- Half of a cart's push handle, one for each side; a single design should serve both.
- Datum: the middle of the handle, x outward, y toward the cart.
- Inner end: a spindle, 15.8 mm across, reaches from x 60 to x 110 and joins the two halves. Its shoulder is at x 60.
- A rubber grip with a 20 mm bore covers x 75 to 221.
- Console side: a flat wall at x 330. The handle is held there at y 148 and y 230 by threaded posts 12 mm across, with M6 screws from inside.
- Load: a 293 N push on a ramp with the drive dead, so about 150 N at the middle of each grip, both ways.
- Doorways are narrow: stay within x 360.
- Wiped with disinfectant. 400 a year.

The grip's bore and the spindle point to a 20 × 2 mm tube: its 16 mm bore slides over 15.8. S235 bends cold and takes the posts by welding; powder coat protects its outside, and a domed plug in the open console end keeps disinfectant out of the bore, where the coat hardly reaches.

One bend is enough. The tube runs from x 61.5, 1.5 short of the spindle's shoulder, to a bend of R45 and then along the console to y 256. With its axis at x 342 it clears the wall by 2 mm and ends at x 352. All features lie in one plane, so the arm turned over fits the other side.

150 N at x 148 acts 194 mm from the leg: 29 N·m, or 63 MPa in the plain tube. The weakest section is at a post's hole, 12.1 mm in the inner wall. Counted as open it reaches about 133 MPa, and the welded post fills it. The holes go through the inner wall only, so the outside stays whole.

The model, in build123d:

```python
"""Bar arm. The right arm; turned over, it is the left one."""

from build123d import *

X, Y, Z = Vector(1, 0, 0), Vector(0, 1, 0), Vector(0, 0, 1)
BAR_Y = -80
BAR_D = 20
BAR_WALL = 2
BAR_X = 342
BAR_BEND = 45
BAR_END_Y = 176
BAR_POST_YS = (68, 150)
BAR_POST_HOLE = 12.1
SPINDLE_SHOULDER = 60
BAR_FROM = SPINDLE_SHOULDER + 1.5  # each arm stops short of the spindle's shoulder
UP = (Align.CENTER, Align.CENTER, Align.MIN)


def at(x=0.0, y=0.0, z=0.0, up=Z, right=None):
    """A place whose own z points along up."""
    return Location(Plane(origin=(x, y, z), z_dir=up, x_dir=right or (Y if abs(Vector(up).X) > 0.9 else X)))


def rods(places, d, length, way=Z, mode=Mode.ADD):
    """Round bars that start at these places and run along way."""
    with Locations(*[at(*place, up=way) for place in places]):
        Cylinder(d / 2, length, align=UP, mode=mode)


def holes(places, d, depth, way=Z):
    rods(places, d, depth, way, Mode.SUBTRACT)


with BuildPart() as arm:
    with BuildLine() as path:
        FilletPolyline((BAR_FROM, 0), (BAR_X, 0), (BAR_X, BAR_END_Y - BAR_Y), radius=BAR_BEND)
    with BuildSketch(Plane.YZ.offset(BAR_FROM)):
        Circle(BAR_D / 2)
        Circle(BAR_D / 2 - BAR_WALL, mode=Mode.SUBTRACT)
    sweep(path=path.line)
    holes([(BAR_X, y - BAR_Y, 0) for y in BAR_POST_YS], BAR_POST_HOLE, BAR_D, -X)

result = arm.part
```
